- Closes the bottom of a floor-standing tool rack and ties its two sides together; the same piece closes the top.
- Datum: the middle of the rack's footprint, on the floor.
- Sides: each is a row of three upright steel channels, 450 mm deep in all. Their outer faces stand at 338.8 mm left and right of the datum, and their ends 2.4 mm above the floor.
- Each channel shows two flat lips, 20 mm wide, on its outer face, for joining.
- Bay: the rack may be up to 750 mm wide.
- Load: a full rack weighs about 130 kg, so 640 N comes down each side.
- Press brake: 1 m.
- 300 a year.

The cap has to join two rows of channels and spread their load on the floor. A shallow U of 1.2 mm DC01, laser-cut and folded twice, does both and is spot welded to the channels. The folds are 450 mm long, well within the brake.

It is 680 mm wide outside. Less two thicknesses, that is 677.6 mm inside, so the upturned lips lie flat on the channels' outer faces at 338.8 mm.

The lips are 22 mm high. The channels start 2.4 mm up, which leaves 19.6 mm of overlap for the welds.

The channels' ends stand 1.2 mm above the cap's floor. They clear the inside radius of the bend, which is also 1.2 mm. The weight therefore passes through the welds in shear and not through the cut ends.

Turned over, the same piece closes the top.

The part in build123d (millimetres):

```python
"""Rack cap."""

import math
from build123d import *

RACK_D = 450
RACK_W = 680
RACK_T = 1.2
CAP_LIP = 22


def sin(angle):
    return math.sin(math.radians(angle))


def tan(angle):
    return math.tan(math.radians(angle))


def polygon_face(points):
    """A face through points (x, y) or (x, y, size): a size rounds that corner, a negative one chamfers it."""
    spots, runs = [Vector(p[0], p[1]) for p in points], []
    for k, point in enumerate(points):
        here, size = spots[k], point[2] if len(point) > 2 else 0
        back, on = (spots[k - 1] - here).normalized(), (spots[(k + 1) % len(spots)] - here).normalized()
        half = back.get_angle(on) / 2
        cut = size / tan(half) if size > 0 else -size
        crown = here + (back + on).normalized() * (size / sin(half) - size) if size > 0 else None
        runs.append((here + back * cut, crown, here + on * cut))
    edges = []
    for (start, crown, end), (following, _, _) in zip(runs, runs[1:] + runs[:1]):
        if crown is not None:
            edges.append(Edge.make_three_point_arc(start, crown, end))
        elif (end - start).length > 1e-6:
            edges.append(Edge.make_line(start, end))
        if (following - end).length > 1e-6:
            edges.append(Edge.make_line(end, following))
    face = Face(Wire(edges))
    return face if face.normal_at().Z > 0 else -face


class Strip(BaseSketchObject):
    """The section of bent sheet: one face runs through points, the metal lies to its left; a third number is a bend's inside radius."""

    def __init__(self, thickness, *points, mode=Mode.ADD):
        spots = [Vector(p[0], p[1]) for p in points]
        ways = [(b - a).normalized() for a, b in zip(spots, spots[1:])]
        near, far = [], []
        for k, (spot, point) in enumerate(zip(spots, points)):
            before, after = ways[max(k - 1, 0)], ways[min(k, len(ways) - 1)]
            other = spot + Vector(0, 0, 1).cross(before + after) * (thickness / (1 + before.dot(after)))
            turn, inside = before.cross(after).Z, point[2] if len(point) > 2 else thickness
            radii = (0, 0) if abs(turn) < 1e-9 else (inside + thickness, inside)[::1 if turn > 0 else -1]
            near.append((spot.X, spot.Y, radii[0]))
            far.append((other.X, other.Y, radii[1]))
        super().__init__(polygon_face(near + far[::-1]), mode=mode)


with BuildPart() as cap:
    with BuildSketch(Plane.YZ):
        Strip(RACK_T, (-RACK_W / 2, CAP_LIP), (-RACK_W / 2, 0), (RACK_W / 2, 0), (RACK_W / 2, CAP_LIP))
    extrude(amount=RACK_D / 2, both=True)

result = cap.part
```
